Five small gears in a lift module are each held on a shaft's end by one central M6 screw. Design the washer between screw and gear; one design has to suit all five.

Measured from the gear's end face:

- The shaft ends 1 mm below it on four gears and 0.5 mm below on the fifth.
- The gear's bore opens to 16.8 mm on four and 17 mm on the fifth, chamfers included.
- The tooth roots are 31 mm across, and the washer should stay inside them.
- A fixed cover lies 5 mm above the face. Nothing that turns may touch it.

The screw pulls with 14 kN on the four tapered gears. They turn at 100 rpm in grease. 1,500 a year.

The washer must bridge a 17 mm bore under 14 kN, with its screw head inside a 5 mm space. A cap screw's 6 mm head would not fit, so the washer is countersunk at 90° for an M6 head of 13.4 mm.

That head needs about 3.4 mm of depth, so the washer is 4 mm thick. It leaves 1 mm to the cover.

At 24 mm across, with 0.5 mm chamfers, it bears on the gear from 17 to 23 mm diameter. That is 188 mm², or 14,000 / 188 = 74 MPa. It stays well inside the tooth roots.

It is turned from free-cutting steel 11SMnPb30 and blackened.

CAD program (build123d, mm):

```python
"""Gear washer."""

from build123d import *

CLEARANCE = {3: 3.4, 4: 4.5, 5: 5.5, 6: 6.6, 8: 9}
SUNK_HEAD = 2.24  # ISO 10642: head diameter over thread diameter
EDGE = 0.5
WASHER_D = 24
WASHER_T = 4
WASHER_SCREW = 6
UP = (Align.CENTER, Align.CENTER, Align.MIN)
d = WASHER_D
t = WASHER_T
screw = WASHER_SCREW

with BuildPart() as disc:
    Cylinder(d / 2, t, align=UP)
    chamfer(disc.edges().filter_by(GeomType.CIRCLE), EDGE)
    with Locations((0, 0, t)):
        CounterSinkHole(CLEARANCE[screw] / 2, SUNK_HEAD * screw / 2, t, 90)

result = disc.part
```
